On the flat keypad of a laboratory instrument, a user must find the "up" and "down" keys by touch, and this part marks one of them. Taking the middle of the lower key as datum, the other lies 15 mm above it; at each, a 0.2 mm film spans an opening of 21 × 13 mm with 2.5 mm corners in a stiff sheet, and a switch under the film's middle needs 0.25 mm of travel at about 3 N. The film's face lies 0.2 mm below the housing round the panel, it must stay whole and free to bend, and it is wiped with water or 70% ethanol; with two to an instrument, 1600 are needed a year.

The film may not be pierced, so the key is a pad stuck on top of it. I die-cut it from self-adhesive polyurethane sheet. That is soft enough to give with the film as it dips over the switch, and it needs no mould.

The pad is 19 × 11 mm, 1 mm inside the opening on every side. If it reached past the opening, it would rest on the stiff sheet and take part of the finger's force away from the switch. Its 1.5 mm corners share their centres with the opening's 2.5 mm corners, so the free rim is 1 mm wide there too.

At 15 mm between centres, 15 - 11 = 4 mm of bare film separates the two keys, which a finger can feel. A thickness of 0.5 mm brings the pad's face 0.3 mm above the housing, since the film lies 0.2 mm below it.

CAD program (build123d, mm):

```python
"""Arrow key."""

from build123d import *

ARROW_KEY = (19, 11)
KEY_H = 0.5


def block(xs, ys, zs, r=0, taper=0, mode=Mode.ADD):
    """A box from the first z to the second, with upright corners of radius r."""
    with BuildSketch(Plane.XY.offset(zs[0])) as plan:
        with Locations((sum(xs) / 2, sum(ys) / 2)):
            Rectangle(abs(xs[1] - xs[0]), abs(ys[1] - ys[0]))
        if r:
            fillet(plan.vertices(), r)
    extrude(plan.sketch, zs[1] - zs[0], taper=taper, mode=mode)


def span(size, middle=0):
    return middle - size / 2, middle + size / 2


size = ARROW_KEY
t = KEY_H
r = 1.5

with BuildPart() as flat:
    block(span(size[0]), span(size[1]), (0, t), r)

result = flat.part
```
